This side plate of a two-wheel unit's swing frame also closes the back of a grease-packed gearbox. Datum: the wheel axis, on the outer face, x forward, y down.

- **Outside:** stub axle with 48 mm spigot, 196 mm flange and twelve M20 screws on a 160 mm circle; idler pin, 40 mm, at x 214. The gear case has M10 screws at (−100, ±133) and (330, ±121), and 10 mm dowels at (−158, −52) and (420, 88).
- **Inside:** reducer at x 338, with 130 mm spigot and four M10 on a 165 mm circle; two 50 mm walls at x ±199.7, with tenons 59.9 mm high and 4.5 mm long, and M20 threads at y ±80; a rocker stop, 170 × 40 × 30 mm, welded on at y 56.5 to 96.5.
- **Behind:** the other wheel's motor, 130 mm square, passes at x −338.

The wheel presses with 78 kN rolling and 142 kN standing, 224 mm outboard. Yearly need: 192.

The gears need three true axes, and the wheel's overhang needs a thick plate. I take S355, plasma-cut, faced to 49 mm on both sides. The three gear axes and the dowel holes are cut in one set-up, and the three seats ground. The rocker stop is welded on before the faces' finishing cut and these bores, so its heat can't pull the axes out of true.

The axle's M20 screws reach 30 mm in, so their holes are drilled 40 mm deep and threaded for 32 mm; nearly 4 mm of steel stays shut behind the drill's point. Threads 40 mm deep can't be made blind: the tap's lead takes 6 mm more and the drill's point 5 mm, 51 mm in all, and grease would get through the plate. Wall and reducer screws have their heads sunk in the outer face, clear of the gears.

Two mortises, 5 mm deep, take the wheel's load from the tenons: 39 kN / (50 × 4.5 mm) = 173 MPa rolling. Standing at 142 kN it is 316 MPa, close to yield, though friction under the screws takes a share. The front one is 76 mm long, and the rear one runs out through the plate's end after 63 mm, so the cutter's 10 mm corners stay clear of the 50 mm tenons.

The plate narrows toward the reducer and ends at x −225, which leaves the other motor 48 mm.

The part in build123d (millimetres):

```python
"""Cheek."""

import math
from functools import cache
from build123d import *

LEAD_IN = 1
SEAT_FIT = 0.02
CARRIER = (330, 250, 100)
COLLAR_L = 5
END_PLAY = 0.2
PIVOT_INNER_W = 49
PIVOT_OUTER_W = 40
SWING_T = 50
SWING_SCREW = 20
SWING_SCREW_Y = 80
SWING_X = CARRIER[0] / 2 + COLLAR_L + END_PLAY + (PIVOT_INNER_W - PIVOT_OUTER_W) / 2
TENON_H = 60
MORTISE_L = 76
MORTISE_DEPTH = 5
CUTTER_D = 20
CHEEK_T, CHEEK_H, CHEEK_BACK, CHEEK_FRONT, CHEEK_NOSE, CHEEK_NOSE_H, CHEEK_R = 49, 300, 225, 260, 450, 250, 25
MODULE = 4
PINION_TEETH = 22
IDLER_TEETH = 40
GEAR_TEETH = 67
IDLER_X = MODULE * (GEAR_TEETH + IDLER_TEETH) / 2
PINION_X = IDLER_X + MODULE * (IDLER_TEETH + PINION_TEETH) / 2
AXLE_SPIGOT_D = 48
AXLE_PCD = 160
AXLE_SCREW = 20
AXLE_SCREWS = 12
AXLE_TAP = 32
AXLE_TAP_DRILL = (17.5, 40)  # Diameter, and depth without the drill's point, which goes 5 deeper and must not break through
IDLER_BEARING = (40, 68, 38)
REDUCER_SPIGOT = (130, 15)
REDUCER_PCD = 165
REDUCER_SCREW = 10
CASE_EARS = [(x, s * y) for x, y in ((-100, 133), (330, 121)) for s in (-1, 1)]
CASE_SCREW = 10
CASE_DOWELS = [(-158, -52), (420, 88)]
DOWEL = (10, 40)
CLEAR = {4: 4.5, 5: 5.5, 6: 6.6, 8: 9, 10: 11, 12: 13.5, 14: 15.5, 16: 17.5, 20: 22, 24: 26}  # ISO 273, medium
COUNTERBORE = {8: (15, 9), 10: (18, 11), 14: (24, 15), 20: (33, 21)}  # DIN 974: diameter, depth
UP = (Align.CENTER, Align.CENTER, Align.MIN)
QUARTERS = [(1, -1), (1, 1), (-1, 1), (-1, -1)]


def circle_of(d, count, start=0):
    return [(d / 2 * math.cos(a), d / 2 * math.sin(a)) for a in (math.radians(start + 360 * k / count) for k in range(count))]


def corners(w, h, x=0, y=0):
    return [(x + sx * w / 2, y + sy * h / 2) for sx, sy in QUARTERS]


REDUCER_SPOTS, AXLE_SPOTS = circle_of(REDUCER_PCD, 4, 45), circle_of(AXLE_PCD, AXLE_SCREWS)
SWING_SPOTS = corners(2 * SWING_X + SWING_T, 2 * SWING_SCREW_Y)
MORTISE_SPOTS = [(s * (SWING_X + SWING_T / 2), 0) for s in (-1, 1)]


def shifted(spots, x, y):
    return [(u + x, v + y) for u, v in spots]


def round_step(d, z0, z1, spots=((0, 0),), mode=Mode.ADD):
    """A cylinder along Z from z0 to z1, at each spot."""
    with Locations(*[(x, y, min(z0, z1)) for x, y in spots]):
        Cylinder(d / 2, abs(z1 - z0), align=UP, mode=mode)


def bore(d, z0, z1, spots=((0, 0),)):
    round_step(d, z0, z1, spots, Mode.SUBTRACT)


def rims(part, d, *zs):
    """The round edges of that diameter at those heights."""
    return [e for e in part.edges().filter_by(GeomType.CIRCLE) if abs(2 * e.radius - d) < 0.01 and any(abs(e.arc_center.Z - z) < 0.01 for z in zs)]


CHEEK_BORES = [(0, AXLE_SPIGOT_D), (IDLER_X, IDLER_BEARING[0]), (PINION_X, REDUCER_SPIGOT[0])]
CASE_TAP, CASE_TAP_DRILL = 22, 8.5


@cache
def make_cheek():
    """The side of the swing frame, and the back of the gearbox; both its faces are milled, and the seat of the axle's flange is left bare of paint."""
    with BuildPart() as cheek:
        with BuildSketch() as outline:
            upper = [(CHEEK_NOSE, CHEEK_NOSE_H / 2), (CHEEK_FRONT, CHEEK_H / 2), (-CHEEK_BACK, CHEEK_H / 2)]
            Polygon(*upper, *[(x, -y) for x, y in reversed(upper)], align=None)
            fillet(outline.vertices(), CHEEK_R)
        extrude(amount=-CHEEK_T)
        for x, d in CHEEK_BORES:
            bore(d, -CHEEK_T, 0, [(x, 0)])
            chamfer(rims(cheek, d, 0), LEAD_IN)
        for d, spots in ((SWING_SCREW, SWING_SPOTS), (REDUCER_SCREW, shifted(REDUCER_SPOTS, PINION_X, 0))):
            bore(CLEAR[d], -CHEEK_T, 0, spots)
            bore(COUNTERBORE[d][0], -COUNTERBORE[d][1], 0, spots)
        bore(AXLE_TAP_DRILL[0], -AXLE_TAP_DRILL[1], 0, AXLE_SPOTS)
        bore(AXLE_SCREW, -AXLE_TAP, 0, AXLE_SPOTS)
        bore(DOWEL[0] - SEAT_FIT, -CHEEK_T, 0, CASE_DOWELS)
        with BuildSketch(Plane.XY.offset(-CHEEK_T)):
            with Locations(*MORTISE_SPOTS):
                RectangleRounded(MORTISE_L, TENON_H, CUTTER_D / 2)
        extrude(amount=MORTISE_DEPTH, mode=Mode.SUBTRACT)
        bore(CASE_TAP_DRILL, -CHEEK_T, 0, CASE_EARS)
        bore(CASE_SCREW, -CASE_TAP, 0, CASE_EARS)
    return cheek.part


result = make_cheek()
```
